Close the open side of a chain guard. The guard is a tray of 1.5 mm sheet steel over a reducer's sprocket; this piece joins its rims for good. Origin: the reducer's output axis, in the plane of the rims' ends. X points to the cart's tail, Y up.

Outside, the rims run through (170, −97), (32, 68), (−96, 68) and (−96, −97); the bottom is open, 3 mm above a shelf. The sprocket's hub, 74 in diameter, passes through this plane. To tension the chain, the reducer and hub slide from X +4 to −32 while the guard stays put. The finished guard is lowered over the hub from above.

Behind the plane, the reducer's seal boss, 84 across, begins at 5.4 mm and its case at 8.4. With a new chain the case reaches from X −63 to 100 and up to Y 63; it slides with the hub. Fingers must not get in. No load beyond a knock; 40 a year.

There is only 5.4 mm before the seal boss, so this has to be a flat sheet without flanges. I laser-cut it from the same 1.5 mm DC01 as the guard, which makes an easy TIG weld. It leaves about 4 mm to the boss and 7 to the case, a gap too narrow for a finger wherever the case stands behind the opening's edge.

The outline follows the outside of the rims, so their ends are covered and the weld runs along an open edge.

The hub decides the opening. With 2 mm all round and 36 mm of travel it is 74 + 4 + 36 = 114 wide, from X −71 to +43, with its top at Y 39 and corners of 39 radius. It runs out through the bottom edge, because the guard comes down over a hub already in place. The two legs that remain are tied together by the guard's own rims.

The opening alone would let a fingertip in at the back. With a new chain the case ends at X −63, 8 mm short of the opening's edge at −71. That leaves 10.6 mm from edge to case, and 14 with the reducer at +4. So the back leg has two 4.5 mm holes at X −84, Y −80 and 12, for a loose strip that is cut from the same sheet, 31 x 127, with the same two holes. It lies on the leg's reducer side, from X −90, and brings the edge forward to X −59 from the bottom up to Y 30, where the opening's own edge has curved past it. That leaves 5.4 mm to the case, even with the reducer at +4. Two M4 x 10 button-head screws hold it, with lock nuts inside the guard; their heads face the reducer and stay 3 mm clear of its case. The strip clears the hub by 2 mm until the reducer has gone back 20 mm. It comes off, with the guard lifted out, when the reducer stands 8 to 20 mm back, for then the case covers the leg's own edge. It goes back on with each new chain.

The model, in build123d:

```python
"""Guard side. The sprocket's hub slides in its opening."""

import math
from build123d import *

WHEEL_D = 200
FLANGE_H = 15
RAIL_Z = FLANGE_H  # top of the rails, on which the treads run
AXLE_Z = RAIL_Z + WHEEL_D / 2
UCP_H = 57.2  # shaft height
BAR_T = 20
SHIM_T = 1.5  # picked from 0.5 to 2.5, so that all four wheels bear on level rails
PLATE_Z = AXLE_Z + UCP_H + SHIM_T  # underside of the bearing plates
LEG_FOOT = PLATE_Z + BAR_T
CHAIN_PITCH = 15.875
CHAIN_LINKS = 50
TEETH = 19
SPROCKET_HUB = 74
REDUCER_FOOT = 100
SHELF_T = 10
SLACKEN, TAKE_UP = 4, 32  # the reducer slides so far forward and back from its place with a new chain: 24 of centres, 1.5 pitches
GUARD_T = 1.5
GUARD_R = 65
GUARD_BACK, GUARD_TOE = TAKE_UP + 61, 166  # from the reducer's output; the guard lifts out between the bars under the deck
STRIP_HOLE, STRIP_HOLES = 4.5, [(-84, -80), (-84, 12)]  # M4; a loose strip, 31 x 127, brings the opening's back edge to x = -59 while the chain is new
CHAIN_CENTRES = (CHAIN_LINKS - TEETH) * CHAIN_PITCH / 2
SHELF_Z = LEG_FOOT + SHELF_T
OUTPUT_Z = SHELF_Z + REDUCER_FOOT
CHAIN_SLOPE = math.degrees(math.asin((OUTPUT_Z - AXLE_Z) / CHAIN_CENTRES))
SLOT_MIDDLE = (SLACKEN - TAKE_UP) / 2
UP = (0, 0, 1)


def tan(degrees):
    return math.tan(math.radians(degrees))


def sin(degrees):
    return math.sin(math.radians(degrees))


def fold(middle, out, t, *legs, straight_only=False):
    """Section of a folded edge that leaves a flat sheet at middle, toward out. Legs are (angle, flat length); inside radius t."""
    plane = Plane((*middle, t / 2), x_dir=(*out, 0), z_dir=Vector(*out, 0).cross(Vector(UP)))
    point, way, sides = Vector(0, 0), Vector(1, 0), ([], [])
    for angle, length in legs:
        centre = point + way.rotate(Axis.Z, math.copysign(90, angle)) * 1.5 * t
        stations = [(centre + (point - centre).rotate(Axis.Z, a), way.rotate(Axis.Z, a)) for a in (0, angle / 2, angle)]
        point, way = stations[-1][0] + stations[-1][1] * length, stations[-1][1]
        for side, turn in zip(sides, (90, -90)):
            a, b, c, d = [p + w.rotate(Axis.Z, turn) * t / 2 for p, w in (*stations, (point, way))]
            side += [Edge.make_line(c, d)] if straight_only else [Edge.make_three_point_arc(a, b, c), Edge.make_line(c, d)]
    ends = [Edge.make_line(sides[0][k] @ u, sides[1][k] @ u) for k, u in ((0, 0), (-1, 1))]
    return plane * Face(Wire([ends[0], *sides[0], ends[1], *sides[1]]))


def hood(top, back, toe, slope, rim, more):
    """Corners of a guard about its sprocket, over the end of the chain, grown by more; it is open at y = -rim, from x = -back to toe."""
    top, back, toe = top + more, back + more, toe + more / sin(slope)
    return [Vector(toe, -rim), Vector(toe - (top + rim) / tan(slope), top), Vector(-back, top), Vector(-back, -rim)]


def guard_corners(more=0):
    return hood(GUARD_R, GUARD_BACK, GUARD_TOE, CHAIN_SLOPE, REDUCER_FOOT - 2 * GUARD_T, more)


def guard_sheet(corners, slot=0, width=0):
    """One side of a guard, with a slot for the shaft and with its rims, if it has them."""
    with BuildPart() as sheet:
        with BuildSketch():
            Polygon(*corners, align=None)
            if slot:
                with Locations((0, -GUARD_R)):
                    SlotCenterToCenter(2 * GUARD_R, slot, rotation=90, mode=Mode.SUBTRACT)
        extrude(amount=GUARD_T)
        for a, b in zip(corners, corners[1:]) if width else ():
            out = (b - a).normalized().rotate(Axis.Z, -90)
            extrude(fold(tuple((a + b) / 2)[:2], (out.X, out.Y), GUARD_T, (90, width - 2 * GUARD_T)), (b - a).length / 2 - 1, both=True)
    return sheet.part


hub = SPROCKET_HUB / 2 + 2
with BuildPart() as side:
    add(guard_sheet(guard_corners(2 * GUARD_T)))
    with BuildSketch():
        with Locations((SLOT_MIDDLE, hub)):
            RectangleRounded(2 * hub + SLACKEN + TAKE_UP, 2 * REDUCER_FOOT, hub, align=(Align.CENTER, Align.MAX))
    extrude(amount=GUARD_T, mode=Mode.SUBTRACT)
    with Locations(*STRIP_HOLES):
        Hole(STRIP_HOLE / 2)

result = side.part
```
